Two of these make a folding propeller for a small survey drone. It turns clockwise, seen from above.

- In hover a propeller lifts 3.1 N at about 5,800 rpm, for no more than 30 W at the shaft. Its full thrust is 6.5 N, and it reaches 9,000 rpm.
- Each blade pivots on an upright rivet shoulder, 2.8 mm across, 9.5 mm from the shaft.
- The root lies in a gap 2.7 mm high, with a spring washer that needs 0.5 mm of it.
- The hub's middle block begins 5.0 mm inboard of the pivot.
- At blade height the nearest fixed part stands 130 mm from the shaft.
- It is flung open by its own spin and folded by hand, outdoors.
- 80,000 a year.

Reach saves power. With the tip 114.5 mm from the shaft, 3.1 N needs 17 W in ideal air; I expect about 27 W in fact, to be measured. The pitch is 99 mm, or 9.6 m/s at 5,800 rpm, above the 5.5 m/s at which the air is drawn down. The twist stops at 20 degrees near the root. The chord is widest, 24.5 mm, or 23 mm seen from above, 30 mm from the pivot.

The blade weighs about 3.3 g, centred 57 mm out, so it pulls with 165 N at 9,000 rpm. Across the eye, 5 x 2.2 mm, that is 15 MPa. Half the thrust at 70 mm bends it by up to 56 more. The sum, near 70 MPa, calls for glass-filled nylon.

Edges are 0.8 mm thick so that the mould fills. The root is 2.2 mm thick, which leaves the washer its room, and its end has a 4 mm radius, 1 mm clear of the hub's block.

CAD program (CadQuery, mm):

```python
"""Blade CW."""

import math
import cadquery as cq

PROP_D, PROP_PITCH, BLADE_PIN = 229, 99, 9.5
HUB_W = 8.4
ROOT_T = 2.2
RIVET_D = 2.8
BLADE = [(5.5, 3.5, -3.5, 1.8, 0), (12, 4.6, -5.8, 2, 0), (20, 6.8, -12, 2.1, 0), (30, 8, -15, 2, 0.3), (50, 7.8, -13.4, 1.7, 1), (75, 6.6, -10.8, 1.4, 2),
         (95, 4.8, -9, 1.15, 2.8), (102, 2.2, -8.4, 1.05, 3.1), (PROP_D / 2 - BLADE_PIN, -2.5, -7.6, 1, 3.3)]
BLADE_EDGE = 0.8
BLADE_STEEPEST = 20


def slope(degrees):
    return math.tan(math.radians(degrees))


def evenly(rows, count):
    """Rows at even steps, on curves that pass through the given ones and never overshoot them."""
    steps = [math.hypot(b[0] - a[0], max(abs(v - u) for u, v in zip(a[1:5], b[1:5]))) for a, b in zip(rows, rows[1:])]
    rates = [[(v - u) / h for u, v in zip(a, b)] for a, b, h in zip(rows, rows[1:], steps)]
    slopes = [rates[0], *([2 * p * q / (p + q) if p * q > 0 else 0 for p, q in zip(a, b)] for a, b in zip(rates, rates[1:])), rates[-1]]
    out = []
    for i in range(count):
        s, k = i * sum(steps) / (count - 1), 0
        while k < len(steps) - 1 and s > steps[k]:
            s, k = s - steps[k], k + 1
        t, h = s / steps[k], steps[k]
        out.append([(1 + 2 * t) * (1 - t) ** 2 * a + t * (1 - t) ** 2 * h * p + t * t * (3 - 2 * t) * b + t * t * (t - 1) * h * q
                    for a, b, p, q in zip(rows[k], rows[k + 1], slopes[k], slopes[k + 1])])
    return out


def blade_lines():
    """For each station: how far from the pivot, and the mean line across it as (y, z, thickness)."""
    out = []
    for s, lead, trail, thick, rise in evenly(BLADE, 22):
        grown = min(max((s - BLADE[0][0] - 2) / 16, 0), 1)
        pitch = slope(min(math.degrees(math.atan(PROP_PITCH / (2 * math.pi * (s + BLADE_PIN)))), BLADE_STEEPEST)) * grown * grown * (3 - 2 * grown)
        line = []
        for f, full in ((0, 0), (0.08, 0.55), (0.3, 1), (0.55, 0.8), (0.8, 0.38), (1, 0)):
            y = lead + (trail - lead) * f
            line.append((y, rise + y * pitch + 0.12 * grown * (lead - trail) * (f * (1 - f) - 0.2), BLADE_EDGE + (thick - BLADE_EDGE) * full))
        out.append((s, line))
    return out


def make_blade_ccw():
    """The pivot is the z axis and the blade points along +x."""
    wires = []
    for s, line in blade_lines():
        upper, lower = ([cq.Vector(s, y, z + way * thick / 2) for y, z, thick in line] for way in (1, -1))
        spots = [0, 0.08, 0.3, 0.55, 0.8, 1]
        wires.append(cq.Wire.assembleEdges([
            cq.Edge.makeSpline(upper, parameters=spots),
            cq.Edge.makeLine(upper[-1], lower[-1]),
            cq.Edge.makeSpline(lower[::-1], parameters=[1 - f for f in spots[::-1]]),
            cq.Edge.makeLine(lower[0], upper[0]),
        ]))
    return (
        cq.Workplane("XY")
        .moveTo(3, 0)
        .slot2D(6 + HUB_W - 0.4, HUB_W - 0.4)
        .moveTo(0, 0)
        .circle(RIVET_D / 2 + 0.1)
        .extrude(ROOT_T / 2, both=True)
        .union(cq.Workplane(obj=cq.Solid.makeLoft(wires)))
    )


result = make_blade_ccw().mirror("XZ")
```
